The installer connects each branch wire to its breaker here. The part must clamp the wire onto a copper strap inside the moulded case. Datum: the wire's axis; X toward the case's load end, Y toward the door, in mm.

- Strap: 6 wide and 1.5 thick, running along X, with its upper face at Y -2.
- Wire: 12 AWG copper, pushed in from the load end.
- An M5 set screw comes from the door side, 6.1 inside the case's end face, and may be tightened to 4 N m.
- The case offers 16 along X, 25 along Y (from -10 to 15, above its arc vent) and 18.8 across, including its own walls, which need at least 2.
- The clamping force must not load the plastic. The case should take the wire's pull, because the strap leads to a calibrated trip unit.
- It carries 20 A, indoors.
- Each panel has 38, so 456,000 a year.

At 4 N m an M5 screw presses with about 4 / (0.2 × 0.005) = 4,000 N. A closed box round both wire and strap keeps that force within the metal, so none of it loads the plastic.

The box is a hollow extrusion of aluminium 6061-T6, sawn 8 mm long, tapped and tinned. All slices share one section, 11.4 × 18 mm, and need only one threaded hole.

- Window: 6.4 × 6 mm. The 6 mm strap lies on its floor, and 4.5 mm remains above it for the wire.
- Roof: 7.5 mm thick. At 5 mm it would have six threads of M5, but be too weak in bending. Each side pulls with 2,000 N at its middle, 4.45 mm from the screw's axis, and the thread pushes back 1.6 mm out on average. Beside the hole only 3 of the 8 mm remain, so a 5 mm roof would see 2,000 × (4.45 − 1.6) / 12.5 = 456 MPa, nearly twice the alloy's yield. At 7.5 mm the same sum gives 203 MPa. The lug's top then lies at Y 10. The case's designer is asked to raise the pocket's top by 2.5 mm to suit, which leaves nearly 5 mm of the case above it.
- Sides: 2.5 mm each, so 4,000 / (2 × 2.5 × 8) = 100 MPa.
- Floor: 4.5 mm. The strap spreads the load of the 2 mm wire over about 5 mm, so each half acts 1.25 mm from the middle: 2,000 × (4.45 − 1.25) / 27 = 237 MPa, just under the alloy's 240 MPa yield. The thin sides hardly lower this. At 4 mm the same sum gives 300 MPa.

The flat sawn ends let a close pocket in the case hold the lug against the wire's pull.

The model, in build123d:

```python
"""Load lug. Extruded box lug for 14 to 8 AWG: its M5 screw presses the wire on the load strap. Floor, sides and the 7.5 thick roof
bear the 4 kN of 4 N m. The wire's axis lies at Y -23.5, Z 0 here, and the screw's at X 52.4."""

from build123d import *

M5 = 5
COPPER = 1.5
LOAD_STRAP_WIDTH = 6
LOAD_RUN_Y = -26.25
LOAD_LUG_X = 52.4
LOAD_LUG_YS = (-31.5, -13.5)
LOAD_LUG_LENGTH = 8
LOAD_LUG_WIDTH = 11.4
LOAD_WIRE_Y = -23.5


def outline(points, plane=Plane.XY):
    with BuildSketch(plane) as sketch:
        Polygon(*points, align=None)
    return sketch.sketch


def discs(points, d, plane=Plane.XY):
    with BuildSketch(plane) as sketch:
        with Locations(*points):
            Circle(d / 2)
    return sketch.sketch


def pierce(sketch, reach=200):
    extrude(sketch, reach, both=True, mode=Mode.SUBTRACT)


def cut_corners(y0, y1, half, corner):
    upper = [(y1, half - corner), (y1 - corner, half), (y0 + corner, half), (y0, half - corner)]
    return upper + [(y, -z) for y, z in reversed(upper)]


LOAD_LUG_SECTION = cut_corners(*LOAD_LUG_YS, LOAD_LUG_WIDTH / 2, 0.6)
LOAD_LUG_WINDOW = cut_corners(LOAD_RUN_Y - COPPER / 2, LOAD_WIRE_Y + 2.5, LOAD_STRAP_WIDTH / 2 + 0.2, 0.2)

middle = Plane.YZ.offset(LOAD_LUG_X)
with BuildPart() as part:
    extrude(outline(LOAD_LUG_SECTION, middle), LOAD_LUG_LENGTH / 2, both=True)
    pierce(outline(LOAD_LUG_WINDOW, middle))
    extrude(discs([(LOAD_LUG_X, 0)], M5, Plane.XZ.offset(-LOAD_WIRE_Y)), LOAD_WIRE_Y - LOAD_LUG_YS[1], mode=Mode.SUBTRACT)

result = part.part
```
